Instruments on a vacuum cross often have to point a particular way, so on three CF40 ports the bolts pass through a separate ring that turns round the port. With the mating face as datum, the ring has to match an ISO 3669 flange of 70 mm diameter and 12.7 mm thickness with six 6.7 mm holes on 58.7 mm. It surrounds a sealing piece 48.1 mm in diameter, whose flat back lies at 7.2 mm, reaches in to a diameter of 42 mm and has a 0.25 mm chamfer round its rim. It also centres a copper gasket of 48.15 mm in a 48.3 mm recess. Behind runs a polished tube of 42.4 mm, up to 0.21 mm larger, along which the unbolted ring slides back. Bolted up, it pulls the sealing piece forward with 46 kN, at up to 450 °C in a bake. All its surfaces are in air, but helium must reach the gasket's rim. Output is 150 rings a year.

One bore does two jobs: the 48.3 mm pocket is the gasket recess at the front and the running fit on the sealing piece behind it, with 0.2 mm of play. At 7.2 mm it ends in a rib that takes the pull.

The rib is 5.5 mm thick, so shear at its root is 46 kN / (π x 48.3 x 5.5) = 55 MPa. Its bore of 43.2 mm clears the largest tube and still leaves 314 mm² of contact, at 147 MPa. 316LN yields near 280 MPa cold, but only near 130 MPa at 450 °C. Its limit in shear is then 0.58 x 130 = 75 MPa, so the root holds. The contact pressure is 13% over the hot yield, so the two faces may bed in slightly, and the bolts must be retightened, cold, after the first bake. The rib also starts within 0.6 mm of the ring's centre of gravity, so a loose ring hangs nearly square. A chamfer at the back of the bore spares the tube's polish.

Pocket and rib are turned in one chucking; holes and two 0.5 mm leak-check grooves are milled.

Below the edge chamfers, only 1.85 mm of metal stands between a bolt hole and the pocket. The standard sizes fix that, and local yielding there is possible.

The model, in build123d:

```python
"""Bolt ring."""

from types import SimpleNamespace
from build123d import *

TUBE_D = 42.4  # cold drawn, EN ISO 1127 D4/T4
CF40 = SimpleNamespace(d=70, thick=12.7, holes=6, hole_d=6.7, bolt_circle=58.7, recess_d=48.3, knife_d=41.9)
CF63 = SimpleNamespace(d=114, thick=17.5, holes=8, hole_d=8.4, bolt_circle=92.2, recess_d=82.5, knife_d=77.2)
CF40.mouth_d, CF63.mouth_d = 40, 42
CF40.shoulder, CF63.shoulder = 4.8, 8.5  # face to the tube's end, under the weld
CF40.seat_d, CF63.seat_d = 41.5, 42  # counterbore for the spigot
RIM_CHAMFER = 0.4
EDGE_BREAK = 0.25
RIM_GROOVE_R, RIM_GROOVE_DEPTH = 0.75, 0.3
LEAK_GROOVE_R, LEAK_GROOVE_DEPTH = 1.5, 0.5
POCKET_DEPTH = 7.2  # the rib begins near the ring's centre of gravity, so a loose ring hangs nearly square
RIB_BORE = TUBE_D + 0.8  # room for a loose ring to swing on the tube


def bolt_holes(cf):
    """The holes straddle the leak-check grooves, which lie along x."""
    return PolarLocations(cf.bolt_circle / 2, cf.holes, start_angle=180 / cf.holes)


def flange_disc(cf):
    """Disc with rim groove, bolt holes and leak-check grooves; its face is z = 0."""
    with BuildPart() as disc:
        with BuildSketch():
            Circle(cf.d / 2)
            with bolt_holes(cf):
                Circle(cf.hole_d / 2, mode=Mode.SUBTRACT)
        extrude(amount=-cf.thick)
        hole_edges, rim_edges = disc.edges().filter_by(GeomType.CIRCLE).group_by(SortBy.RADIUS)
        chamfer(rim_edges, RIM_CHAMFER)
        chamfer(hole_edges, EDGE_BREAK)
        with Locations((0, 0, -cf.thick / 2)):
            Torus(cf.d / 2 + RIM_GROOVE_R - RIM_GROOVE_DEPTH, RIM_GROOVE_R, mode=Mode.SUBTRACT)
        with Locations((0, 0, LEAK_GROOVE_R - LEAK_GROOVE_DEPTH)):
            Cylinder(LEAK_GROOVE_R, cf.d, rotation=(0, -90, 0), mode=Mode.SUBTRACT)
    return disc.part


with BuildPart() as ring:
    add(flange_disc(CF40))
    CounterSinkHole(CF40.recess_d / 2, CF40.recess_d / 2 + EDGE_BREAK, POCKET_DEPTH, counter_sink_angle=90)
    Hole(RIB_BORE / 2)
    back_edges = ring.faces().sort_by(Axis.Z)[0].edges()
    chamfer(back_edges.sort_by(SortBy.RADIUS)[-2], EDGE_BREAK)  # spares the polished tube

result = ring.part
```
